This sleeve sets the stroke of a 1,470 kN press. It sits on a crank eccentric of 234.9 diameter, whose centre is 35 off the crank's axis, and the connecting rod's bronze bore, 320 across and 203.6 long, runs on it. Turning the sleeve on the eccentric must change the stroke in steps, from 15 mm or less to at least 115.

Along the shaft, from the rod's middle: the crank's web, 290 across, stands 164 to the left. A lock ring, 350 across and centred on the eccentric, closes at 102 to the right. It has twelve slots, 30 wide and 12 deep, and draws back 12 to free the sleeve.

The rod presses with the full force near bottom centre, at 37 turns a minute, with oil. Set to its longest stroke, the whole crank group goes into the frame endwise through a 390 bore. The user turns the sleeve with a 25 mm bar. We make 40 presses a year.

The offset follows from the strokes. With 35 on the crank, a shortest stroke of 15 needs at least 27.5 on the sleeve. I take 28.5, which gives 13 to 127 mm. More would thin the wall, which is already down to 14 mm on its thin side.

Twelve dogs fit the ring's slots, so the sleeve turns in steps of 30 degrees and gives seven strokes. They are 11 high, and the ring's 12 mm of travel clears them.

The rod runs on a ground pin of 319.65, at 1,470 kN / (320 x 203.6) = 23 MPa. A flange, 62 wide, fills the room to the web and guides the rod's side. At 350 across, it and the lock ring together measure 350 + 28.5 = 378.5 mm, which passes the 390 bore. Four holes in its rim, 28 deep, take the bar.

It is C45, turned from a forged ring on two axes, one for the bore and one for the pin. The dogs are milled.

The part in CadQuery (millimetres):

```python
"""Eccentric sleeve."""

import cadquery as cq

SLIDING = 0.1
TOMMY_D, TOMMY_DEPTH = 25, 28  # holes for the bar that turns the sleeve
SLEEVE_THROW = 28.5
ECCENTRIC_D = 235  # the sleeve's bore; the eccentric is 0.1 smaller
SLEEVE_D = 320
RING_D, SLEEVE_HALF, SLEEVE_FLANGE = 350, 102, 62
SLEEVE_PLAY = 0.35  # 0.27 of it is left once the rod is bolted together and squeezes its bronze bore
DOGS = 12
DOG_W = 30
DOG_H = 11
DOG_D = RING_D - 4

low, top, throw = -SLEEVE_HALF - SLEEVE_FLANGE, SLEEVE_HALF + DOG_H, (0, SLEEVE_THROW, 0)
pin, flange = (SLEEVE_D - SLEEVE_PLAY) / 2, RING_D / 2

# dogs
dogs = (
    cq.Workplane("XY", origin=(0, 0, SLEEVE_HALF))
    .polarArray(ECCENTRIC_D / 2, 0, 360, DOGS)
    .rect(RING_D - ECCENTRIC_D, DOG_W - SLIDING)
    .extrude(DOG_H)
    .intersect(cq.Workplane("XY", origin=(0, 0, SLEEVE_HALF)).circle(DOG_D / 2).extrude(DOG_H))
    .intersect(
        cq.Workplane("XY", origin=(0, SLEEVE_THROW, SLEEVE_HALF)).circle(pin - 0.5).extrude(DOG_H)
    )
)

sleeve = (
    cq.Workplane("XZ", origin=throw)
    .moveTo(0, low)
    .lineTo(flange - 2, low)
    .lineTo(flange, low + 2)
    .lineTo(flange, -SLEEVE_HALF)
    .lineTo(pin + 1, -SLEEVE_HALF)
    .tangentArcPoint((-1, 1), relative=True)
    .lineTo(pin, SLEEVE_HALF - 0.5)
    .lineTo(pin - 0.5, SLEEVE_HALF)
    .lineTo(0, SLEEVE_HALF)
    .close()
    .revolve(360, (0, 0, 0), (0, 1, 0))
    .union(dogs)
    .cut(cq.Workplane("XY", origin=(0, 0, low)).circle(ECCENTRIC_D / 2).extrude(top - low))
)

# A chamfer at the mouth of the bore.
sleeve = sleeve.faces("<Z").edges(cq.selectors.RadiusNthSelector(0)).chamfer(2)

tommy_hole = (
    cq.Workplane("YZ", origin=(RING_D / 2 - TOMMY_DEPTH, 0, low + SLEEVE_FLANGE / 2))
    .circle(TOMMY_D / 2)
    .extrude(TOMMY_DEPTH)
)
for angle in range(35, 360, 90):
    sleeve = sleeve.cut(tommy_hole.rotate((0, 0, 0), (0, 0, 1), angle).translate(throw))

result = sleeve
```
